This part closes the notch that a 100 mm wheel leaves in a robot's body of 5052 sheet, and locates the wheel's bearing block. Dimensions in mm from the axle's line and the wall's inner face: x along the vehicle, y up, z out toward the wheel.

1. The notch is 108 long and open outward; the body's edge is at z 34.
2. The body's floor is 2 thick with its top at y -18. It has slots 12.2 wide at x ±35, over the wall's thickness.
3. The lid's underside is at y 43 and rests here. At the outer end its lip has a bend of 2 inside radius.
4. The bearing block lies on z 0. Its 30 diameter nose passes outward, and it has M4 threads at (±12, 24).
5. The wheel, with its bolts and nuts, turns from z 12 outward.
6. A hand may press on the lid above with 200 N.
7. Dry indoor use, 20 a year.

The wheel needs a wall behind it and one at each end, so this is a U of 2 mm 5052, cut by laser and folded twice. The same sheet as the body welds and coats with it.

The end walls stand 108 mm apart, which leaves 4 mm before and behind the wheel. They reach out to z 31, inside the body's edge. All three walls are 61 mm high and fill the space from floor to lid, so a hand's load goes down through upright sheet.

Two tabs, 12 mm wide and 2 mm long, drop into the floor's slots and place the part for welding. The 30.4 mm hole locates the block's nose with 0.2 mm play all round, and two 4.5 mm holes take its screws. A 1.5 mm chamfer on the upper outer corners clears the bend of the lid's lip. The part is symmetrical, so one shape serves all four wheels.

The model, in OpenSCAD:

```openscad
// Wheel well. Three walls of a wheel notch; z is the axle, and the motor's side lies on z = 0.

$fn = 96;
eps = 0.01;

CLEAR = 4.5;  // M4 clearance hole
SHEET = 2;
BEND = 2;  // inside radius
FOLD = SHEET + BEND;
FLOOR_Z = 30;
DECK_Z = 95;
WALL = DECK_Z - FLOOR_Z - SHEET;
NOTCH_L = 108;
WELL_LEG = 31;
WELL_TAB = 12;
WELL_TAB_PITCH = 70;
WHEEL_R = 50;
AXLE_UP = WHEEL_R - FLOOR_Z - SHEET;  // above the floor plate
NOSE_D = 30;
WELL_PLAY = 0.4;
WELL_SCREWS = [for (x = [-12, 12]) [x, 24]];
CHAMFER = 1.5;

height = WALL - SHEET;
flat = NOTCH_L - 2 * BEND;
middle = height / 2 - AXLE_UP;

// A trough up to the given top, its lower corners rounded about the centres of the bends.
module trough(r, top) {
    hull()
        for (x = [-flat / 2, flat / 2])
            translate([x, FOLD]) {
                circle(r);
                translate([-r, 0]) square([2 * r, top - FOLD]);
            }
}

// Section through the sheet: the flat, two square bends and their legs.
module section() {
    difference() {
        trough(FOLD, WELL_LEG);
        trough(BEND, WELL_LEG + 1);
    }
}

difference() {
    union() {
        translate([0, middle, 0])
            rotate([90, 0, 0])
                linear_extrude(height, center = true) section();
        for (x = [-WELL_TAB_PITCH / 2, WELL_TAB_PITCH / 2])
            translate([x - WELL_TAB / 2, -AXLE_UP - SHEET, 0])
                cube([WELL_TAB, 2 * SHEET, SHEET]);
    }

    // locates the bearing block
    translate([0, 0, -eps])
        cylinder(d = NOSE_D + WELL_PLAY, h = SHEET + 2 * eps);

    for (p = WELL_SCREWS)
        translate([p[0], p[1], -eps])
            cylinder(d = CLEAR, h = SHEET + 2 * eps);

    // clears the bend of the deck's lip
    translate([0, middle + height / 2, WELL_LEG])
        rotate([45, 0, 0])
            cube([flat + 2 * FOLD + 2, CHAMFER * sqrt(2), CHAMFER * sqrt(2)], center = true);
}
```
